- Job: underside, feet and lower guard ring of an indoor toy quadcopter.
- Datum: craft centre, heights from the floor. Arms at 45°, 135°, 225° and 315°.
- Circuit board: underside at 10.4, 0.8 thick.
- Motors: four cans, 6 × 10, at radius 22.5, rear ends at 5.5. Two 0.4 mm leads leave each rear end and rise to the board on the inner side.
- Battery: 19 × 15 × 6.5, central, underside at 2.5.
- Upper shell: takes four 1.2 × 5 screws at radius 15.2, threads starting at 11.2. Under each arm it has two tenons, 3 × 1.3 × 1.9 deep, at radii 33.5 and 39.1. Its guard posts stand at 13.2. The underside of each arm rises evenly from 11.2 at radius 26.4 to 13.2 at radius 37.2, then runs level.
- Propellers sweep to radius 37.5, above 19.
- Knock: 58 N at one arm.
- Room: 95 mm across.
- 100,000 a year.

Light weight and knocks point to PP. At this volume it is moulded, in a two-plate tool, so every pocket opens up or down.

The tray's wall is 0.8 mm and the belly's 0.7. The belly leaves about 0.3 mm a side at the battery's top and has vents in its flanks.

Each motor cup has a 6.2 mm bore and a seat at 5.3, which leaves 0.2 mm under the can. A 1.6 mm duct beside it takes the leads. Four windows open the cup's lower end, and a hollow foot 3.1 mm across stands below.

The screws seat at 9.2, so 3 mm of each reaches the upper shell.

The ring is 85 mm across, 5 mm beyond the blades. Its 2.9 × 2.4 section is grooved from above to save weight, and stays solid at the posts. Mortises run right through the spokes, with cheeks of about 0.8 mm and six crush ribs each. Two on each arm share the knock; a crash test must confirm them.

The part in build123d (millimetres):

```python
"""Lower shell."""

import functools
import math
from build123d import *

MOTOR_CIRCLE = 22.5
ARMS = (45, 135, 225, 315)  # front left, rear left, rear right, front right
WALL = 0.8
RIB_BITE = 0.1  # a side, by which crush ribs grip what is pressed into them
BOARD_Z, BOARD_T = 10.4, 0.8
DECK = BOARD_Z + BOARD_T
WAIST = 9.8  # centre to flank; each flank is a hyperbola between two arms
TRAY = (6.5, 1.9, 11.5)  # depth under the board at the centre, depth far out on an arm, reach of the deep middle
POD_D = 7.8
MOTOR_D, MOTOR_L, MOTOR_TOP = 6, 10, 15.5  # the longest can that the upper shell takes
MOTOR_SEAT = MOTOR_TOP - MOTOR_L
MOTOR_PLAY = 0.2  # round the can and under it
CUP_BOTTOM, FOOT_D = 4.0, 3.1
CUP_WINDOW_W, CUP_WINDOW_TOP, CUP_WINDOW_SILL = 2.4, 6.3, 2.1
DUCT_D, DUCT_OFFSET = 1.6, 2.85  # way of the motor leads beside the can
GUARD_R, HOOP_W, HOOP_H, HOOP_EDGE = 42.5, 2.9, 2.4, 0.7
GROOVE_W, GROOVE_H, GROOVE_EDGE = 1.4, 1.65, 0.4  # the guard ring is a channel, open upward once in place
LOWER_BRIDGES = ((ARMS[0], 5, 24),)  # what stays solid, at the posts: angle, length over the channel's mouth and under its floor
LOWER_HOOP_Z = 12.0
POST_FOOT = LOWER_HOOP_Z + HOOP_H / 2
SPOKE_W, SPOKE_H = 3.0, 2.0
SPOKE_ROOT, SPOKE_KNEE, SPOKE_END, POST_KNEE = 25.7, 31, 37.2, 39
POD_EDGE = MOTOR_CIRCLE + POD_D / 2
SPOKE_RISE = (POST_FOOT - DECK) / (SPOKE_END - POD_EDGE)
SPOKE_GAP = 0.3  # between the upper shell's half of a spoke and this one, at the motor cup; it closes at the knee
LOWER_SEAM = [(POD_EDGE + 0.2, BOARD_Z), (POD_EDGE + 0.3, DECK - SPOKE_GAP), (SPOKE_KNEE, DECK + SPOKE_RISE * (SPOKE_KNEE - POD_EDGE)), (SPOKE_END, POST_FOOT)]
SPOKE_SOLE = [*((radius, POST_FOOT - HOOP_H + 0.1) for radius in (GUARD_R - HOOP_W / 2, POST_KNEE)), (SPOKE_ROOT, DECK - SPOKE_H - 0.2)]
TENONS, TENON = (33.5, 39.1), (3, 1.3, 1.9)  # two under each spoke: radii, then length, width and depth; a crash at 2 m/s shears them with 15 MPa at most
BELLY_L, BELLY_W, BELLY_R, BELLY_EDGE, BELLY_WALL = 21.2, 17.2, 3.1, 2.7, 0.7
LIPO = (19, 15, 6.5)
LIPO_GAP = 1.4  # under the board, whose parts over the cell's flat stand 0.7 at most: 0.7 is left for it to swell
LIPO_Z = BOARD_Z - LIPO_GAP - LIPO[2]
BELLY_Z = LIPO_Z - BELLY_WALL  # for the cell and its room to swell
SLOTS, SLOT_TOP, SLOT_SILL = ((1.55, 1.5), (4.8, 2.4)), 5.4, 6.0  # middle and width of the vents, each way from the centre
SCREW_CIRCLE, SCREW_SEAT = 15.2, BOARD_Z - 1.2
CRAFT_SCREW_HOLE = 1.5
LOWER_HOOP = Location((0, 0, LOWER_HOOP_Z), (180, 0, 0))


def polar(radius, angle):
    return radius * math.cos(math.radians(angle)), radius * math.sin(math.radians(angle))


def on_arms():
    return PolarLocations(0, len(ARMS), ARMS[0])


def flank(along):
    """Half the width of an arm, so far out from the centre."""
    return WAIST**2 / 2 / along


@functools.cache
def hull(crown, inset=0.0):
    """The four-armed dome on z = 0, its arms along X and Y as far as the motor axes; with inset, the room inside it."""
    middle, arm, reach = crown
    corner, ribs = WAIST / math.sqrt(2), []
    for out in (step / 8 for step in range(9)):
        ridge, along = MOTOR_CIRCLE * out, corner + (MOTOR_CIRCLE - corner) * (0.55 * out + 0.45 * out**2)
        inward = Vector(flank(along), along).normalized() * inset
        rim = Vector(along - inward.X * (1 - out**4), flank(along) - inward.Y)
        rib = []
        for t in (math.sin(math.radians(82 * k / 6)) / math.sin(math.radians(82)) for k in range(7)):
            x, y = ridge + (along - ridge) * t, flank(along) * t
            height = arm + (middle - arm) * math.exp(-(x * x + y * y) / reach**2) - inset
            fullness = (math.sqrt(1.02 - (x * y / (along * flank(along))) ** 2) - math.sqrt(0.02)) / (math.sqrt(1.02) - math.sqrt(0.02))
            rib.append(Vector(ridge + (rim.X - ridge) * t, rim.Y * t, height * fullness))
        ribs.append(rib)
    left = Face.make_surface_from_array_of_points(ribs, tol=0.002, min_deg=3, max_deg=4)
    sides = [left, left.mirror(Plane.XZ)]
    sill = Edge.make_line(ribs[-1][-1], (MOTOR_CIRCLE, -ribs[-1][-1].Y, 0))
    tip = Face(Wire([sill, *(side.edges().sort_by(Axis.X)[-1] for side in sides)]))
    rims = [sill, *(side.edges().sort_by(Axis.Z)[0] for side in sides)]
    quarters = lambda shapes: [shape.rotate(Axis.Z, 90 * k) for k in range(4) for shape in shapes]
    return Solid(Shell([*quarters([*sides, tip]), Face(Wire(quarters(rims)))])).fix()


def tray(inset=0.0):
    return hull(TRAY, inset).moved(Location((0, 0, BOARD_Z), (180, 0, ARMS[0])))


def turned(*points, radii=None):
    """A solid of revolution about Z from its (radius, z) corners; radii rounds the corners with those numbers."""
    with BuildPart() as body:
        with BuildSketch(Plane.XZ) as section:
            Polygon(*points, align=None)
            for corner, radius in (radii or {}).items():
                fillet(section.vertices().sort_by_distance(points[corner])[0], radius)
        revolve(axis=Axis.Z)
    return body.part


def slab(*points, radii=None):
    """The same outline in X and Z, drawn out 4 to each side."""
    with BuildPart() as body:
        with BuildSketch(Plane.XZ) as section:
            Polygon(*points, align=None)
            for corner, radius in (radii or {}).items():
                fillet(section.vertices().sort_by_distance(points[corner])[0], radius)
        extrude(amount=4, both=True)
    return body.part


def tapered(plane, length, width, height, angle, radius=0.0):
    """A block that stands on the plane and narrows by the draft angle."""
    with BuildPart() as block:
        with BuildSketch(plane):
            RectangleRounded(length, width, radius) if radius else Rectangle(length, width)
        extrude(amount=height)
        draft(block.faces().filter_by(plane, reverse=True), plane, angle)
    return block.part


def facing_down(x, y, z, angle=0):
    return Plane((x, y, z), x_dir=(*polar(1, angle), 0), z_dir=(0, 0, -1))


def crush_rib(mouth, end):
    """A rib along Z, its crest on x = 0 and its root toward +X, with a ramp at the mouth of its bore."""
    crest, root, high, ramp = 0.08, 0.38, 0.4, math.copysign(0.7, end - mouth)
    with BuildPart() as rib:
        with BuildSketch(Plane.XY.offset(mouth)):
            Polygon((0, -crest), (high, -root), (high, root), (0, crest), align=None)
        extrude(amount=end - mouth)
        add(slab((-high, end), (-high, mouth + 2 * ramp), (high, mouth), (high, end)), mode=Mode.INTERSECT)
    return rib.part


@functools.cache
def hoop_groove(bridges):
    middle, low, top = GUARD_R - HOOP_W / 2, -HOOP_H / 2, GROOVE_H - HOOP_H / 2
    with BuildPart() as groove:
        add(turned((middle - GROOVE_W / 2, low - 0.2), (middle + GROOVE_W / 2, low - 0.2), (middle + GROOVE_W / 2 - 0.04, top), (middle - GROOVE_W / 2 + 0.04, top), radii={2: 0.3, 3: 0.3}))
        for angle, mouth, floor in bridges:
            bridge = slab((-mouth / 2, low - 0.3), (mouth / 2, low - 0.3), (floor / 2, top + 0.1), (-floor / 2, top + 0.1))
            with PolarLocations(middle, len(ARMS), angle):
                add(bridge.rotate(Axis.Z, 90), mode=Mode.SUBTRACT)
    return groove.part


def hoop(bridges):
    """About z = 0, its channel open below."""
    inner, low, high = GUARD_R - HOOP_W, -HOOP_H / 2, HOOP_H / 2
    with BuildPart() as ring:
        add(turned((inner, low), (GUARD_R, low), (GUARD_R, high), (inner, high), radii={0: GROOVE_EDGE, 1: GROOVE_EDGE, 2: HOOP_EDGE, 3: HOOP_EDGE}))
        add(hoop_groove(bridges), mode=Mode.SUBTRACT)
    return ring.part


def spoke_seam(radius):
    """Height of the underside of a spoke's upper half."""
    return min(DECK + SPOKE_RISE * (radius - POD_EDGE), POST_FOOT)


def tenon_body(radius, *levels):
    """A tenon's section, upright and lying along the seam; each level is a height over the seam and a growth."""
    slope = SPOKE_RISE if radius < SPOKE_END else 0
    with BuildPart() as body:
        for height, grow in levels:
            with BuildSketch(Plane((radius, 0, spoke_seam(radius) + height), x_dir=(1, 0, slope), z_dir=(-slope, 0, 1))):
                RectangleRounded((TENON[0] + 2 * grow) * math.hypot(1, slope), TENON[1] + 2 * grow, 0.3 + grow)
        loft(ruled=True)
    return body.part


@functools.cache
def mortise(radius):
    """Through the lower half of a spoke; six ribs grip the tenon."""
    length, width, _ = TENON
    ribs = [(side * (length / 2 - RIB_BITE), 0, 90 - 90 * side) for side in (-1, 1)] + [(x, side * (width / 2 - RIB_BITE), 90 * side) for side in (-1, 1) for x in (-length / 4, length / 4)]
    with BuildPart() as room:
        add(tenon_body(radius, (0.1, 0.38), (-0.22, 0.06), (-3, 0.035)))
        for x, y, angle in ribs:
            with Locations(Location((radius + x, y, spoke_seam(radius + x)), (0, 0, angle))):
                add(crush_rib(-0.1, -3.3), mode=Mode.SUBTRACT)
    return room.part


@functools.cache
def belly(inset=0.0):
    with BuildPart() as tub:
        add(tapered(facing_down(0, 0, BOARD_Z), BELLY_L - 2 * inset, BELLY_W - 2 * inset, BOARD_Z - BELLY_Z - inset, 2.5, BELLY_R - inset))
        fillet(tub.edges().group_by(Axis.Z)[0], BELLY_EDGE - inset)
    return tub.part


@functools.cache
def belly_slots():
    """Four vents in each side of the belly, which run round into its floor."""
    with BuildPart() as slots:
        for middle, width in SLOTS:
            with Locations((0, 0, SLOT_TOP)), GridLocations(2 * middle, 2 * (SLOT_SILL + 2), 2, 2):
                Box(width, 4, 5, align=(Align.CENTER, Align.CENTER, Align.MAX))
    return slots.part


@functools.cache
def cup_room():
    """Inside of a motor cup whose arm runs along X: the can's seat, the room for its leads, the hollow foot and the duct up to the board."""
    slip, seat, floor = (MOTOR_D + MOTOR_PLAY) / 2, MOTOR_SEAT - MOTOR_PLAY, CUP_BOTTOM + WALL
    room = turned((0, BOARD_Z), (slip + 0.16, BOARD_Z), (slip + 0.06, BOARD_Z - 0.4), (slip, MOTOR_SEAT + 0.05), (slip - 0.25, seat), (2.45, seat), (2.4, floor), (0.75, floor), (0.65, WALL), (0, WALL))
    duct = turned((0, BOARD_Z), (DUCT_D / 2 + 0.1, BOARD_Z), (DUCT_D / 2, floor + 0.1), (0, floor + 0.1))
    with BuildPart() as cup:
        add(room)
        with Locations((-DUCT_OFFSET, 0, 0)):
            add(duct)
        with Locations((-DUCT_OFFSET + 0.5, 0, floor + 0.1)):
            Box(1.6, 1.1, 1, align=(Align.CENTER, Align.CENTER, Align.MIN))
    return cup.part


@functools.cache
def cup_windows():
    """Four windows round the lower end of a cup."""
    with BuildPart() as windows:
        with Locations((0, 0, CUP_WINDOW_TOP)):
            with PolarLocations(CUP_WINDOW_SILL, 4, 45):
                Box(2.6, CUP_WINDOW_W, 4, align=(Align.MIN, Align.CENTER, Align.MAX))
    return windows.part


@functools.cache
def craft_screw_well():
    return turned((0, SCREW_SEAT), (1.45, SCREW_SEAT), (1.5, SCREW_SEAT - 3.5), (0, SCREW_SEAT - 3.5))


@functools.cache
def make_lower_shell():
    cup = turned((0, BOARD_Z), (POD_D / 2, BOARD_Z), (POD_D / 2 - 0.1, MOTOR_SEAT), (2.7, CUP_BOTTOM), (FOOT_D / 2 + 0.06, CUP_BOTTOM), (FOOT_D / 2 - 0.05, 0), (0, 0), radii={2: 1.2, 3: 0.6, 4: 0.4, 5: 0.4})
    duct = turned((0, BOARD_Z), (DUCT_D / 2 + 0.8, BOARD_Z), (DUCT_D / 2 + 0.6, CUP_BOTTOM + 0.2), (0, CUP_BOTTOM + 0.2), radii={2: 1})
    side_view = slab((SPOKE_ROOT, BOARD_Z), *LOWER_SEAM, (SPOKE_SOLE[0][0], POST_FOOT), *SPOKE_SOLE)
    spoke = side_view & tapered(facing_down(35, 0, POST_FOOT + 1), 24, SPOKE_W + 0.1, 8, 0.6)
    with BuildPart() as room:
        add(tray(WALL))
        with PolarLocations(SCREW_CIRCLE, 4, ARMS[0]):
            Cylinder(2.15, 40, mode=Mode.SUBTRACT)  # screw boss
            Box(1.6, 8, 40, mode=Mode.SUBTRACT)
    with BuildPart() as shell:
        add(tray())
        add(belly())
        with PolarLocations(MOTOR_CIRCLE, 4, ARMS[0]):
            add(cup)
        with PolarLocations(MOTOR_CIRCLE - DUCT_OFFSET, 4, ARMS[0]):
            add(duct)
        add(room.part, mode=Mode.SUBTRACT)
        add(belly(BELLY_WALL), mode=Mode.SUBTRACT)
        add(belly_slots(), mode=Mode.SUBTRACT)
        with on_arms():
            add(spoke)
        with Locations(LOWER_HOOP):
            add(hoop(LOWER_BRIDGES))
        with PolarLocations(MOTOR_CIRCLE, 4, ARMS[0]):
            add(cup_room(), mode=Mode.SUBTRACT)
            add(cup_windows(), mode=Mode.SUBTRACT)
        with PolarLocations(SCREW_CIRCLE, 4, ARMS[0]):
            add(craft_screw_well(), mode=Mode.SUBTRACT)
            Cylinder(CRAFT_SCREW_HOLE / 2, 40, mode=Mode.SUBTRACT)
        with on_arms():
            for radius in TENONS:
                add(mortise(radius), mode=Mode.SUBTRACT)
    return shell.part


result = make_lower_shell()
```
